- Holds a 15 inch monitor in a kiosk's partition, its glass flush with the partition's front.
- Datum: the partition's front face and the centre of its 330 x 208 mm opening. The partition is 1.5 mm steel sheet, coated after welding.
- Monitor: 328 x 206 mm, 30 mm deep, 1.5 kg. Four M4 threads in its back on a 75 mm square (VESA 75), centred.
- The monitor goes in from the front; its screws are driven from behind.
- Its lead arrives from below, and its back must be able to shed heat.
- Customers can't touch it.
- 100 a year.

The monitor's back lies 30 mm behind the front face and the partition's rear at 1.5 mm, so the part is a shallow bridge between those two planes. I fold it from one strip of 1.5 mm DC01, which welds to the partition and is coated with it.

Four bends make a hat section. Its feet lie on the partition, and its middle touches the monitor's back with four 4.5 mm holes on the 75 mm square. Inside, the legs stand 356.5 mm apart, which leaves 14 mm on either side of the monitor.

The strip is 110 mm high, enough to surround the hole pattern, and covers about half of the monitor's back. Top and bottom stay open for air and the lead. The load is slight: 15 N, some 15 mm in front of the bracket, is 0.2 N m.

CAD program (OpenSCAD, mm):

```openscad
// Display bracket. VESA 75

$fn = 96;

SKIN = 1.5;
DISPLAY_W = 328;
DISPLAY_D = 30;
VESA = 75;
CLEAR = 4.5;  // M4
eps = 0.5;

x = DISPLAY_W / 2 + 15;
foot = 1.5 * SKIN;
back = DISPLAY_D + SKIN / 2;

function arc(centre, r, from, to, steps = $fn / 4) =
    [for (i = [0:steps]) let (a = from + (to - from) * i / steps) centre + r * [cos(a), sin(a)]];

// Right half of the section of the bent sheet; r is the inside radius.
module half_strip(t, r) {
    middle = r + t / 2;
    top_bend = [x - middle, back - middle];
    foot_bend = [x + middle, foot + middle];
    polygon(concat(
        [[-eps, back + t / 2]],
        arc(top_bend, r + t, 90, 0),
        arc(foot_bend, r, 180, 270),
        [[x + 20, foot + t / 2], [x + 20, foot - t / 2]],
        arc(foot_bend, r + t, 270, 180),
        arc(top_bend, r, 0, 90),
        [[-eps, back - t / 2]]
    ));
}

difference() {
    linear_extrude(height = 110, center = true)
        union() {
            half_strip(SKIN, SKIN);
            mirror([1, 0]) half_strip(SKIN, SKIN);
        }

    for (i = [-1, 1], j = [-1, 1])
        translate([i * VESA / 2, DISPLAY_D - eps, j * VESA / 2])
            rotate([-90, 0, 0])
                cylinder(d = CLEAR, h = SKIN + 2 * eps);
}
```
